- The moving half of an artificial knee: it links the thigh's adapter to the axle and to the oil damper.
- Datum: knee axis; x across, y forward, z up, leg straight.
- Axle: 22 mm, in two needle bearings, 28 mm outside and 16 mm wide. Frame cheeks 50.2 mm apart, with a 2.5 mm thrust washer at each.
- Damper: a rod eye 11.6 mm wide, 7 mm radius, on an 8 mm pin, 28 mm long, at (y -21, z 8).
- Thigh: a pyramid stud, M20 x 1, with a 3 mm cross pin. Round it a receiver slides on a ball surface of 28 mm radius, centred at (y 15, z -1.5).
- Stop: two buffers, 13 mm across, at (x ±12.5, y 31), tops at z = 13.5. The frame's rim is at z = 12; round the axle its cheeks reach 18 mm from the axis.
- Loads: 100 Nm either way at every step; 6.8 kN on the pin at worst.
- 4,000 a year.

Three load paths meet here within a few centimetres, so the head is one piece, milled from 7075. The dome and its thread are cut from above, and the hub, lugs and bores from the sides.

The hub is 45 mm wide, which with both washers leaves 0.2 mm of play. At 34 mm diameter it keeps 3 mm of wall round the bearings, but 2.3 mm where the stud's hole comes down over their inner ends. The lugs are 10 mm thick on each side of a 12 mm slot; the pin bears on 8 mm of each, and 6.8 kN over 8 x 16 mm is 53 MPa. The slot is cut to within 15.1 mm of the axis, which leaves only 1.1 mm over the bearing bore, but it lies between the two bearings.

A plate 54 mm wide runs forward over the buffers, 1.5 mm clear of the frame's rim. It is 3.5 mm thick, and the foot of the dome stiffens it as far as the buffers' centres. Under the front edge of the stud's hole only 0.8 mm of it is left, so there the dome round the hole has to carry the bending. The web under it leaves the hub at a tangent and joins the plate with a 6.5 mm radius, because this front wall bends at every step.

The part in build123d (millimetres):

```python
"""Knee head."""

import math
from build123d import *

KNEE_Z = 430
LUG = (-21, 8)  # upper damper pivot, from the knee axis
DOME_R = 28  # heights count from the dome's centre
DOME_BASE = 18.5
PYRAMID_D = 20
STUD_THREAD = (PYRAMID_D, 1)
DOME_TOP, STUD_TAPPED, STUD_FLOOR = 25.6, 17.3, 15.8
STUD_PIN, STUD_PIN_Z = (3, 30), 20.4  # keeps the pyramid square to the knee
UPPER_DOME = (0, 15, KNEE_Z - 1.5)
HUB_R, HUB_HALF = 17, 22.5
PLATE_Z, PLATE_HALF, PLATE_Y, PLATE_CORNER = (13.5, 17), 27, (13, 44), 24
WEB_LEAN, PLATE_ROOT = 4, 6.5  # the web leaves the hub's front on a tangent that leans forward, and runs into the plate with a radius
LUG_R, LUG_HALF = 7.5, 16
FORK_HALF, FORK_R, FORK_CUTTER, FORK_ARC = 6, 15.1, 50, (150, 215)
UPPER_PIN = (8, 28)
NEEDLE_BEARING_OD = 28  # outside diameter, once pressed in
DOWN = (Align.CENTER, Align.CENTER, Align.MAX)


def way(degrees):
    return Vector(math.cos(math.radians(degrees)), math.sin(math.radians(degrees)))


def rounded(points, closed=True):
    """A wire through corners (x, y) or (x, y, radius)."""
    spots, runs = [Vector(*p[:2]) for p in points], []
    for k, (p, at) in enumerate(zip(points, spots)):
        if len(p) < 3 or not p[2]:
            runs.append((at,))
            continue
        a, b = (spots[k - 1] - at).normalized(), (spots[(k + 1) % len(spots)] - at).normalized()
        half = math.radians(a.get_angle(b)) / 2
        runs.append((at + a * (p[2] / math.tan(half)), at + (a + b).normalized() * (p[2] / math.sin(half) - p[2]), at + b * (p[2] / math.tan(half))))
    edges = []
    for k, run in enumerate(runs):
        if len(run) == 3:
            edges.append(Edge.make_three_point_arc(*run))
        onward = runs[(k + 1) % len(runs)][0]
        if (closed or k < len(runs) - 1) and (onward - run[-1]).length > 1e-6:
            edges.append(Edge.make_line(run[-1], onward))
    return Wire(edges)


def both_sides(half):
    return [*half, *((-p[0], *p[1:]) for p in reversed(half))]


def turned(profile):
    """A profile of (radius, z) revolved about z."""
    return Solid.revolve(Plane.XZ * Face(rounded(profile)), 360, Axis.Z)


def drilling(at, along, d, depth, thread=0, thread_depth=0, point=118):
    """A drilled hole with its point; a thread is drawn at its major diameter."""
    mouth = [(thread / 2, 0), (thread / 2, thread_depth), (d / 2, thread_depth)] if thread else [(d / 2, 0)]
    return Plane(at, z_dir=along) * turned([(0, 0), *mouth, (d / 2, depth), (0, depth + d / 2 / math.tan(math.radians(point / 2)))])


def belt(circles):
    """The outline round circles (x, y, radius), given anticlockwise."""
    bearings = [math.degrees(math.atan2(b[1] - a[1], b[0] - a[0]) - math.acos((a[2] - b[2]) / math.dist(a[:2], b[:2]))) for a, b in zip(circles, circles[1:] + circles[:1])]
    arcs = [[Vector(x, y) + way(a + (b - a) % 360 * t) * r for t in (0, 0.5, 1)] for (x, y, r), a, b in zip(circles, bearings[-1:] + bearings, bearings)]
    return Wire([e for arc, onward in zip(arcs, arcs[1:] + arcs[:1]) for e in (Edge.make_three_point_arc(*arc), Edge.make_line(arc[2], onward[0]))])


def dome(r):
    """The dome's height at a radius, or its radius at a height."""
    return math.sqrt(DOME_R ** 2 - r ** 2)


def dome_corner(r0, r1):
    """The corner whose rounding is the dome's arc between two radii."""
    a, b = math.asin(r0 / DOME_R), math.asin(r1 / DOME_R)
    far = DOME_R / math.cos((b - a) / 2)
    return far * math.sin((a + b) / 2), far * math.cos((a + b) / 2), DOME_R


def dome_flank(r):
    """The dome's profile from its base up to a radius."""
    return [(dome(DOME_BASE), DOME_BASE), dome_corner(r, dome(DOME_BASE)), (r, dome(r))]


def across(x, y=0, z=KNEE_Z):
    """A place on an axis parallel to the knee's: z points outward, x forward."""
    return Plane((x, y, z), x_dir=(0, 1, 0), z_dir=(math.copysign(1, x), 0, 0)).location


def lug_outline():
    return Face(belt([(0, 0, HUB_R), (-10, HUB_R - 6, 6), (*LUG, LUG_R)]))


def hub_outline():
    """The hub, the top plate and the web between them, from the side."""
    foot, (low, high) = way(-WEB_LEAN) * HUB_R, PLATE_Z
    throat = foot.X + (low - foot.Y) * math.tan(math.radians(WEB_LEAN))
    with BuildSketch() as sketch:
        Circle(HUB_R)
        add(Face(rounded([(0, 0), (foot.X, foot.Y), (throat, low, PLATE_ROOT), (PLATE_Y[1], low), (PLATE_Y[1], high), (0, high)])))
    return sketch.face()


def plate_outline():
    return Face(rounded(both_sides([(PLATE_HALF, -40), (PLATE_HALF, PLATE_Y[1], PLATE_CORNER)])))


with BuildPart() as part:
    extrude(Plane.YZ * hub_outline(), HUB_HALF, both=True)
    extrude(Plane.YZ * lug_outline(), LUG_HALF, both=True)
    with Locations((0, sum(PLATE_Y) / 2, sum(PLATE_Z) / 2)):
        Box(2 * PLATE_HALF, PLATE_Y[1] - PLATE_Y[0], PLATE_Z[1] - PLATE_Z[0])
    extrude(plate_outline(), 30, both=True, mode=Mode.INTERSECT)
    with Locations((0, UPPER_DOME[1], UPPER_DOME[2] - KNEE_Z)):
        add(turned([(0, DOME_BASE), *dome_flank(dome(DOME_TOP)), (0, DOME_TOP)]))
        add(drilling((0, 0, DOME_TOP), (0, 0, -1), PYRAMID_D - STUD_THREAD[1], DOME_TOP - STUD_FLOOR, PYRAMID_D, DOME_TOP - STUD_TAPPED, 180), mode=Mode.SUBTRACT)
        with Locations((0, 0, STUD_PIN_Z)):
            Cylinder(STUD_PIN[0] / 2 - 0.01, 2 * DOME_R, rotation=(0, 90, 0), mode=Mode.SUBTRACT)
    with BuildSketch(Plane.YZ):  # the fork for the rod eye
        SlotArc(Edge.make_circle(FORK_R + FORK_CUTTER / 2, start_angle=FORK_ARC[0], end_angle=FORK_ARC[1]), FORK_CUTTER)
    extrude(amount=FORK_HALF, both=True, mode=Mode.SUBTRACT)
    with BuildSketch(Plane.YZ):
        Circle(NEEDLE_BEARING_OD / 2 - 0.015)
        with Locations(LUG):
            Circle(UPPER_PIN[0] / 2 - 0.01)
    extrude(amount=PLATE_HALF, both=True, mode=Mode.SUBTRACT)
    for half, at, d in ((HUB_HALF, (0, 0), NEEDLE_BEARING_OD), (LUG_HALF, LUG, UPPER_PIN[0])):  # lead-ins
        with Locations(across(-half, *at), across(half, *at)):
            Cone(d / 2 - 0.5, d / 2 + 0.5, 1, align=DOWN, mode=Mode.SUBTRACT)

result = part.part
```
